- Left-handed propeller of a ducted underwater thruster, driven by magnets through a closed cup. It must give about 21 N at 2750 rpm from 0.15 N m. Peak 0.3 N m, 4000 rpm, both ways.
- Datum: the duct's mouth, z inward.
- It turns on a fixed 4 mm pin, in two flanged bushes (5.5 mm body; flange 9.5 x 0.7; 4 long over all), between thrust washers whose faces lie at z = -1.7 and 9.2. End play 0.5.
- Throat 80 mm. Struts end at z = 12 ahead and begin at z = 33 behind. The front ones carry a hollow dome round the hub's nose, open at z = 12, where it is 41 mm across inside and 45 mm outside.
- It carries a steel-jacketed magnet ring, 40 x 28 x 11, at z = 15.5 to 26.5, with two opposite slots 2.4 wide and 1 deep, and behind that a bearing ring of 40.3 mm to z = 32.
- The cup inside is 11 mm across from z = 10 and 27 mm from z = 16.3.
- Always in sea water with silt; the bushes must run wet.
- 750 a year.

Through the ring between hub and throat, 21 N needs water at √(21 / 3.46) = 2.5 m/s. A pitch of 60 mm at 2750 rpm advances 2.75 m/s, so I take 60.

Five blades reach a radius of 39.2, which leaves at least 0.8 mm to the throat. Each spans 42°, 210° in all, so none overlaps the next and a mould can open along the axis. Along the axis they are 3.4 mm thick at the root and 1.7 at the tip.

The material is PBT-GF30, injection moulded. It takes up very little water, so the seats of bushes and magnet keep their size.

The hub grows to 44.6 mm to hold the magnet, and two ribs in it enter the magnet's slots, so torque doesn't hang on glue alone. Ten windows in its front shoulder lead from the dome's mouth out through the hub's side, so that the water round the nose, which feeds the bushes, can change. They also bare the magnet's steel jacket, which shuts them off from the hub's inside: no water passes there into the hub. Three 2 mm holes beside the nose let air out and water in to the bushes. Three ribs stand between these, evenly for balance, and one takes the gate, clear of the bush's flange.

CAD program (FreeCAD, mm):

```python
"""Left propeller."""

import math
import FreeCAD as App
import Part
from FreeCAD import Vector


def sin(degrees):
    return math.sin(math.radians(degrees))


def cos(degrees):
    return math.cos(math.radians(degrees))


def tan(degrees):
    return math.tan(math.radians(degrees))


ORIGIN, Z_AXIS = Vector(0, 0, 0), Vector(0, 0, 1)
PIN_D = 4
OUTER_MAGNET = (40, 28, 15.5, 26.5)
BLADES, BLADE_R, BLADE_ARC, BLADE_PITCH, BLADE_Z = 5, 39.2, 42, 60, 23.5  # about 21 N at 2750 rpm and the rated torque; the peak torque at 3900 rpm
BLADE_THICK = (3.4, 1.7, 0.9)  # along the axis: at the root, at the tip, at the edges
PROP_D, PROP_Z, PROP_END = 44.6, 13, 32
BUSH_D = 5.5
BUSH_LENGTH = 4
BUSH_Z = (-0.5, 8.5)
MAGNET_KEYS, MAGNET_KEY = (18, 198), (2.4, 1)  # ribs in the hub drive through slots in the magnet's jacket: their angles; width, depth
PROP_OUTSIDE = [(9.6, BUSH_Z[0]), (9.9, 6.5), (16.2, 6.5), (16.6, PROP_Z), (PROP_D - 0.7, PROP_Z), (PROP_D, PROP_END)]
PROP_NOSE_SEAT = [(BUSH_D, BUSH_Z[0]), (BUSH_D, BUSH_Z[0] + BUSH_LENGTH - 0.6)]
PROP_BORE = [(PIN_D + 0.8, PROP_NOSE_SEAT[1][1]), (PIN_D + 0.9, BUSH_Z[1] - BUSH_LENGTH + 0.6), (BUSH_D, BUSH_Z[1] - BUSH_LENGTH + 0.6), (BUSH_D, BUSH_Z[1]), (12.2, BUSH_Z[1]), (12.6, OUTER_MAGNET[2]), (OUTER_MAGNET[0] + 0.05, OUTER_MAGNET[2]), (OUTER_MAGNET[0] + 0.6, PROP_END)]
PROP_WINDOWS, PROP_WINDOW = 10, (8, 18.6, 17.2)  # they flush the dome round the hub's nose and bare the magnet's steel jacket, which shuts them off from the hub's inside: width, inner radius, z of their floor
HUB_VENTS, HUB_VENT = 3, (2, 6.2, 10)  # they let air out of the hub, and water in to its bearings: diameter, radius, z of their end
NOSE_RIB = (2.4, 7.6)  # one between each two vents, for balance; the first takes the gate, clear of the bush's flange: width, outer radius


def outline(points):
    """A closed wire from its corners."""
    return Part.makePolygon([*points, points[0]])


def turned(profile):
    """The solid inside a turned outline of (diameter, z)."""
    points = [(0, profile[0][1]), *((d / 2, z) for d, z in profile), (0, profile[-1][1])]
    face = Part.Face(outline([Vector(x, 0, z) for x, z in points]))
    return face.revolve(ORIGIN, Z_AXIS, 360)


def rectangle(x0, x1, wide, z, radius=0):
    """A level rectangle astride the x axis, with round corners if it has a radius."""
    x_low, x_high, y = x0 + radius, x1 - radius, wide / 2 - radius
    centres = [Vector(x_high, y, z), Vector(x_low, y, z), Vector(x_low, -y, z), Vector(x_high, -y, z)]
    if not radius:
        return outline(centres)
    arcs = [[centre + Vector(cos(a), sin(a), 0) * radius for a in (90 * i, 90 * i + 45, 90 * i + 90)]
            for i, centre in enumerate(centres)]
    edges = []
    for arc, following in zip(arcs, arcs[1:] + arcs[:1]):
        edges.append(Part.Arc(*arc).toShape())
        edges.append(Part.LineSegment(arc[2], following[0]).toShape())
    return Part.Wire(edges)


def drafted(x0, x1, wide, z, end, taper, radius=0):
    """A block from z to its end, which narrows on all sides by the taper."""
    inset = abs(end - z) * tan(taper)
    return Part.makeLoft([
        rectangle(x0, x1, wide, z, radius),
        rectangle(x0 + inset, x1 - inset, wide - 2 * inset, end, radius - inset if radius else 0),
    ], True, True)


def polar(shape, count, start=0):
    """Copies of a shape, evenly round the z axis."""
    return [shape.rotated(ORIGIN, Z_AXIS, start + i * 360 / count) for i in range(count)]


def blade_sections(hand):
    """Radial cuts through one blade, edge to edge: each an angle, the z of its middle, and its thickness at the root and at the tip."""
    root, tip, edge = BLADE_THICK
    for part in (-1, -0.5, 0, 0.5, 1):
        angle, full = part * BLADE_ARC / 2, 1 - part ** 2
        yield angle, BLADE_Z + hand * BLADE_PITCH * angle / 360, edge + (root - edge) * full, edge + (tip - edge) * full


def blade_shadow(hand):
    """The room behind a blade, which the core half of the mould fills."""
    r0, r1 = OUTER_MAGNET[0] / 2 + 0.6, BLADE_R + 2
    sections = []
    for draft, (angle, z, *_) in zip((3, 1.5, 0, -1.5, -3), blade_sections(hand)):
        foot = z + BLADE_THICK[2] / 2
        lean = (PROP_END + 1 - foot) * tan(draft)
        out = Vector(cos(angle), sin(angle), 0)
        low = Vector(0, 0, foot)
        high = Vector(lean * sin(angle), -lean * cos(angle), PROP_END + 1)
        sections.append(outline([out * r0 + low, out * r1 + low, out * r1 + high, out * r0 + high]))
    return Part.makeLoft(sections, True, False, False, 8)


hand = -1

r0, (wide, inner, floor), (vent_d, vent_r, vent_end) = PROP_D / 2 - 1.2, PROP_WINDOW, HUB_VENT

sections = []
for angle, z, root, tip in blade_sections(hand):
    corners = [(r0, z - root / 2), (BLADE_R, z - tip / 2), (BLADE_R, z + tip / 2), (r0, z + root / 2)]
    sections.append(outline([Vector(r * cos(angle), r * sin(angle), h) for r, h in corners]))
blade = Part.makeLoft(sections, True, False, False, 8)

# behind a blade the hub's draft runs the other way
core = turned([(PROP_D - 0.7, floor), (PROP_D - 1.3, PROP_END + 2)])
relief = blade_shadow(hand).cut(core.rotated(ORIGIN, Z_AXIS, 180))  # the cone's seam lies away from the blade

nose_z = PROP_OUTSIDE[1][1]
rib = drafted(0, NOSE_RIB[1], NOSE_RIB[0], nose_z, BUSH_Z[0], 1, 0.6)
prop = turned(PROP_OUTSIDE).fuse(polar(rib, HUB_VENTS)).removeSplitter()
prop = prop.cut(turned(PROP_NOSE_SEAT + PROP_BORE))

window = drafted(inner, inner + 6, wide, floor, floor - 6, -1.5)
prop = prop.cut(polar(window, PROP_WINDOWS))

vent = Part.makeCone(vent_d / 2, vent_d / 2 - 0.1, vent_end - nose_z, Vector(vent_r, 0, nose_z))
prop = prop.cut(polar(vent, HUB_VENTS, 180 / HUB_VENTS))

play = -0.05
key_wide, key_deep = MAGNET_KEY
seat_r = OUTER_MAGNET[0] / 2
key = drafted(seat_r - key_deep - play / 2, seat_r + key_deep + play / 2, key_wide + play, OUTER_MAGNET[2], OUTER_MAGNET[3], 1)
prop = prop.fuse([key.rotated(ORIGIN, Z_AXIS, angle) for angle in MAGNET_KEYS]).removeSplitter()

prop = prop.cut(polar(relief, BLADES))
prop = prop.fuse(polar(blade, BLADES)).removeSplitter()

result = prop
Part.show(result)
```
